Spacers raise the part on a scanner's turntable and are swapped by hand. Each is 17.5 mm high and 75 mm across, and its upper 8 mm is another piece, with a 43.96 mm spigot 1.5 mm long and three M3 screws at radius 29 (90°, 210°, 330°). Design the lower piece. It stands at z = 0 on a face with two 4 mm pins, 7.5 mm proud at radius 29 (120° and 240°), and three magnets at radius 32 (60°, 180°, 300°) that pull about 9 N each on partners of 6 × 3 mm. A latch nose, 13.5 mm wide and 2.85 mm high, stands outside y −34.3 and moves 2 mm inwards when pressed. A catch stud with a 3.03 × 5 mm knurled shank belongs at y −27. Tilted on its side, the stack loads the seat with 0.5 N m. It must seat without rocking. 600 a year.

Its height is what the upper piece leaves: 17.5 − 8 = 9.5 mm. The body is a ring turned from 6061 bar, with its standing face milled afterwards and satin anodised. The 44 mm bore takes the spigot and goes right through, which saves 39 g.

One pin enters a round 4.03 mm hole, the other a slot 5 mm long, so the two pitches needn't agree. Both are 8 mm deep for pins 7.5 mm long.

The magnets' pockets are 6.1 × 3.25 mm, deep enough to bed the magnets in adhesive just below the face. Then only machined metal touches. The magnets resist 27 × 37.5 mm = 1.0 N m, about twice the load.

The notch for the nose is 13.7 mm wide, 3 mm high and runs in to y −30.6, 1.7 mm beyond the pressed nose. The stud's hole is 3 mm, for a press fit.

CAD program (CadQuery, mm):

```python
"""Spacer base."""

import math
import cadquery as cq

LEAD_IN = 0.4
EDGE_BREAK = 0.3
DOWEL_SLIP = 4.03
DOWEL_SLOT = 5  # the second dowel of a pair stands in a slot, so that the two pitches needn't agree
CUTTER_S = 1.7
TRIPLE = [90, 210, 330]
STACK_D, STACK_CHAMFER = 75, 0.4
SPACER_BASE_T = 9.5
SKIRT_D = 44
FACE_R, MAGNET_R = 29, 32  # dowels and spacer screws; magnets
MAGNET_ANGLES, FACE_DOWEL_ANGLES = [60, 180, 300], [120, 240]
MAGNET_D, MAGNET_H, MAGNET_PLAY = 6, 3, 0.1  # all north up; about 9 N a pair
MAGNET_SINK = 0.05  # below the seating face: while its epoxy cures, each magnet clings to a shim on a steel plate that lies on this face
MAGNET_BED = 0.2  # epoxy under the magnet, which takes up the scatter of its height and of the pocket
MAGNET_POCKET = MAGNET_SINK + MAGNET_H + MAGNET_BED
FACE_DOWEL_DEPTH = 8
BUTTON_W = 13.5
BUTTON_PLAY = 0.1
SLOT_W = BUTTON_W + 2 * BUTTON_PLAY
NOTCH_Y, NOTCH_H, NOTCH_CORNER = -30.6, 3, 0.76
STUD_Y = -27
STUD_SHANK_D = 3
STUD_HOLE_L = 6.5


def polar(radius, angles):
    return [(radius * math.cos(math.radians(a)), radius * math.sin(math.radians(a))) for a in angles]


def drilled(points, d, depth):
    """Holes from the underside up, as a tool to cut with."""
    return cq.Workplane("XY").pushPoints(points).circle(d / 2).extrude(depth)


def bored(point, d, depth, lead_in=EDGE_BREAK):
    """A fitting hole with a chamfered mouth."""
    mouth = cq.Solid.makeCone(d / 2 + lead_in, d / 2, lead_in, pnt=cq.Vector(*point, 0))
    return drilled([point], d, depth).union(cq.Workplane(obj=mouth))


def slotted(point, depth):
    """A dowel's slot along y, with a chamfered mouth."""
    plane = cq.Workplane("XY", origin=(*point, 0))
    mouth = (
        plane.slot2D(DOWEL_SLOT + 2 * EDGE_BREAK, DOWEL_SLIP + 2 * EDGE_BREAK, 90)
        .workplane(offset=EDGE_BREAK)
        .slot2D(DOWEL_SLOT, DOWEL_SLIP, 90)
        .loft()
    )
    return plane.slot2D(DOWEL_SLOT, DOWEL_SLIP, 90).extrude(depth).union(mouth)


MAGNETS, FACE_DOWELS, SPACER_SCREWS = polar(MAGNET_R, MAGNET_ANGLES), polar(FACE_R, FACE_DOWEL_ANGLES), polar(FACE_R, TRIPLE)


def open_slot(end, height):
    """The button's width, from y = end out through the rim."""
    start = -STACK_D / 2 - 6
    return (
        cq.Workplane("XY", origin=(0, start, 0))
        .box(SLOT_W, end - start, height, centered=(True, False, False))
        .edges("|Z")
        .fillet(CUTTER_S)
    )


def standing_face(body):
    """The underside of the spacer: the notch for the latch's nose, its stud, three magnets and the seats of two dowels."""
    notch = open_slot(NOTCH_Y, NOTCH_H).faces(">Z").edges().fillet(NOTCH_CORNER)
    return (
        body.cut(notch)
        .cut(drilled([(0, STUD_Y)], STUD_SHANK_D, STUD_HOLE_L))
        .cut(drilled(MAGNETS, MAGNET_D + MAGNET_PLAY, MAGNET_POCKET))
        .cut(bored(FACE_DOWELS[0], DOWEL_SLIP, FACE_DOWEL_DEPTH))
        .cut(slotted(FACE_DOWELS[1], FACE_DOWEL_DEPTH))
    )


base = (
    cq.Workplane("XY")
    .circle(STACK_D / 2)
    .circle(SKIRT_D / 2)
    .extrude(SPACER_BASE_T)
    .edges(cq.selectors.RadiusNthSelector(-1))
    .chamfer(STACK_CHAMFER)
    .edges(cq.selectors.RadiusNthSelector(0))
    .chamfer(LEAD_IN)
)
base = standing_face(base)
base = base.cut(drilled(SPACER_SCREWS, 3, SPACER_BASE_T))

result = base
```
